Fixed core of a small outrunner motor that drives a propeller directly. Datum: mounting face z = 0, on the shaft's axis; mm.

Mates with:
- the aircraft's arm: four M3 screws from below on a 19 circle, reaching 3.6 above the face; a round wall 29.3 across surrounds the foot
- two 684 bearings (4 x 9 x 4), at z 0 to 4 and z 17 to 21, on a 4 shaft; a clip on the shaft, with a shim above it, bears up against the lower one's inner ring
- a stator with an 11 bore, 12 high from z 7.5; its coils hang 1.9 lower
- the turning bell: a ring 28 outside from z 5.5 up, and a hub 9 across from z 21.6 up

The arm is open under the foot at two opposite places, 9.8 from the axis: three 1.5 leads leave by one, and cooling air comes in by the other. A rubber grommet with a 0.7 wall, glued into the base's window, keeps the leads off the metal.

Loads are 11 N of lift along the shaft and 0.15 N m of torque. It works outdoors with dust and wet grass. 8,000 are needed a year.

Two bearing seats must line up under a stator that runs close to its magnets. That calls for a turned part, and 6061 bar is cheap, threads well and takes anodising against the wet.

A foot 27.5 mm across and 4 mm thick sits inside the arm's wall, stays 1.5 mm below the bell and gives the M3 screws 3.6 mm of thread. From it rises a tube of 10.96 mm for the stator, with a 13 mm shoulder that sets the stack at z 7.5. The stator is bonded on. At 0.15 N m the joint sees 27 N over 415 mm², under 0.1 MPa.

The bearing seats are 8.99 mm for a light press, each with a shoulder where the bore narrows to 7.6 mm. The lower shoulder takes the propeller's lift. About 1 mm of wall is left round the upper seat.

Four curved windows lie between the screws, so two of them meet the arm's openings whichever way round the base is screwed on. The window with the grommet must be one of those two, which leaves two of the four ways round; in the others the arm shuts off the leads.

The part in FreeCAD (millimetres):

```python
"""Motor base."""

import math
import FreeCAD as App
import Part
from FreeCAD import Vector

MOTOR_PCD = 19  # 4 x M3
LEAD_SLOT = (9.8, 8, 4.2)  # the arm's openings: distance from the axis, length, width
BASE_D, BASE_T, BASE_TUBE, BASE_TOP, BASE_BORE = 27.5, 4, 11, 21, 7.6
BASE_WINDOW = (LEAD_SLOT[0], 5, 11)  # radius, width, half angle
STACK_FROM = 7.5
BEARING_D = 9
BEARING_W = 4


def polar(radius, angle):
    return Vector(radius * math.cos(math.radians(angle)), radius * math.sin(math.radians(angle)), 0)


def arc_slots(radius, width, half_angle, angles):
    slots = []
    for angle in angles:
        start, end = angle - half_angle, angle + half_angle
        inner, outer = radius - width / 2, radius + width / 2
        # the round ends bulge along the tangent of the centre arc
        start_tip = polar(radius, start) + polar(width / 2, start - 90)
        end_tip = polar(radius, end) + polar(width / 2, end + 90)
        edges = [
            Part.Arc(polar(outer, start), polar(outer, angle), polar(outer, end)).toShape(),
            Part.Arc(polar(outer, end), end_tip, polar(inner, end)).toShape(),
            Part.Arc(polar(inner, end), polar(inner, angle), polar(inner, start)).toShape(),
            Part.Arc(polar(inner, start), start_tip, polar(outer, start)).toShape(),
        ]
        slots.append(Part.Face(Part.Wire(edges)))
    return slots


def lathe(points):
    """A profile of (radius, z), revolved about z."""
    corners = [Vector(r, 0, z) for r, z in points]
    profile = Part.Face(Part.makePolygon(corners + corners[:1]))
    return profile.revolve(Vector(0, 0, 0), Vector(0, 0, 1), 360)


def motor_holes():
    return [polar(MOTOR_PCD / 2, 45 + 90 * k) for k in range(4)]


EDGE = 0.3  # lead-in chamfers
SHOULDER_D, STATOR_SEAT_D = BASE_TUBE + 2, BASE_TUBE - 0.04  # the stator is glued on
BEARING_SEAT_D = BEARING_D - 0.01  # N7 for a 684 bearing


def base_profile():
    seat, bore, tube, rim = BEARING_SEAT_D / 2, BASE_BORE / 2, STATOR_SEAT_D / 2, BASE_D / 2
    return [(seat + EDGE, 0), (rim - EDGE, 0), (rim, EDGE), (rim, BASE_T), (SHOULDER_D / 2, BASE_T), (SHOULDER_D / 2, STACK_FROM), (tube, STACK_FROM),
            (tube, BASE_TOP - EDGE), (tube - EDGE, BASE_TOP), (seat + EDGE, BASE_TOP), (seat, BASE_TOP - EDGE), (seat, BASE_TOP - BEARING_W),
            (bore, BASE_TOP - BEARING_W), (bore, BEARING_W), (seat, BEARING_W), (seat, EDGE)]


base = lathe(base_profile())
windows = [slot.extrude(Vector(0, 0, BASE_T)) for slot in arc_slots(*BASE_WINDOW, range(0, 360, 90))]
holes = [Part.makeCylinder(3 / 2, BASE_T, p) for p in motor_holes()]
for tool in windows + holes:
    base = base.cut(tool)

result = base
Part.show(result)
```
